Design the pale outer bow of the handle by which a user moves an umbrella's slider up and down its mast. The handle is moulded in two halves that close on each other from the sides.

Datum: the handle's middle plane, and two arc centres 90 mm apart in it.

- The handle's rim has a radius of 22 mm about both centres, with a straight between, and is 20 mm wide.
- In the middle plane the rim has a slot 3.2 mm wide, in to radius 18. Behind it a channel runs from radius 17.2 to 19.9, 14 mm wide.
- The bow covers the rim's outer side only: a quarter turn round each centre and the straight between. It ends flush with the plane through both centres.
- It must stay on under a 260 N pull, with no loose fixings.
- Bare hands, full sun, and a pale colour that lasts.
- 40,000 a year.

Colour in full sun picks the material: ASA, moulded in a two-plate tool that parts in the middle plane.

The bow is 4.35 mm thick and as wide as the rim, 20 mm, so that the hand feels one bar. Its long edges are rounded to 1.5 mm, those beside the rim too, which leaves a groove 1.5 mm deep along the rim. It sits 0.15 mm off the rim.

It is held by shape alone. A tongue 3.1 mm thick passes through the 3.2 mm slot and ends in a bead 9 mm wide, lying between radii 17.3 and 19.85 in the channel. The bead cannot pull out through the slot, and it can only go in while the handle's halves are apart. No screw or glue is needed.

Both sides are mirror images about the parting plane, so tongue and bead draw without side cores.

The model, in CadQuery:

```python
"""Handle grip. Pale bow; its bead is trapped between the slider's halves.

The handle's middle plane is z = 0; the arc centres lie in it at (43, 25) and (43, 115), and the bow is on their +x side.
"""

import math

import cadquery as cq

DRAFT = 1
LOOP, LOOP_L, LOOP_R, LOOP_RIM, LOOP_H, GRIP_R, GRIP_TONGUE = (43, 70), 90, 15, 22, 10, 26.5, 1.6


def loop_band(inner, outer, height):
    """Part of the handle's outer bow, between two radii."""
    x, y = LOOP
    inset = height * math.tan(math.radians(DRAFT))
    section = [(inner, 0), (outer, 0), (outer - inset, height), (inner + inset, height)]

    # The bends run past the bow's ends, which are then trimmed to the draft
    straight = cq.Workplane("XZ", origin=(x, y + LOOP_L / 2, 0)).polyline(section).close().extrude(LOOP_L)
    upper = (
        cq.Workplane("XZ", origin=(x, y + LOOP_L / 2, 0))
        .polyline(section)
        .close()
        .revolve(100, (0, 0, 0), (0, 1, 0))
    )
    lower = (
        cq.Workplane("XZ", origin=(x, y - LOOP_L / 2, 0))
        .polyline(section)
        .close()
        .revolve(100, (0, 0, 0), (0, -1, 0))
    )
    trim = (
        cq.Workplane("XZ", origin=(x, y, 0))
        .polyline([(-GRIP_R, -height), (-inset, -height), (2 * inset, 2 * height), (-GRIP_R, 2 * height)])
        .close()
        .extrude(LOOP_L, both=True)
    )
    return straight.union(upper).union(lower).cut(trim)


grip = (
    loop_band(LOOP_RIM + 0.15, GRIP_R, LOOP_H)
    .faces(">Z")
    .edges()
    .filter(lambda edge: edge.Length() > 10)
    .fillet(1.5)
)
grip = (
    grip.union(loop_band(LOOP_R + 3, LOOP_RIM + 1, GRIP_TONGUE - 0.05))
    .union(loop_band(LOOP_R + 2.3, LOOP_RIM - 2.15, 4.5))
    .mirror("XY", union=True)
)

result = grip
```
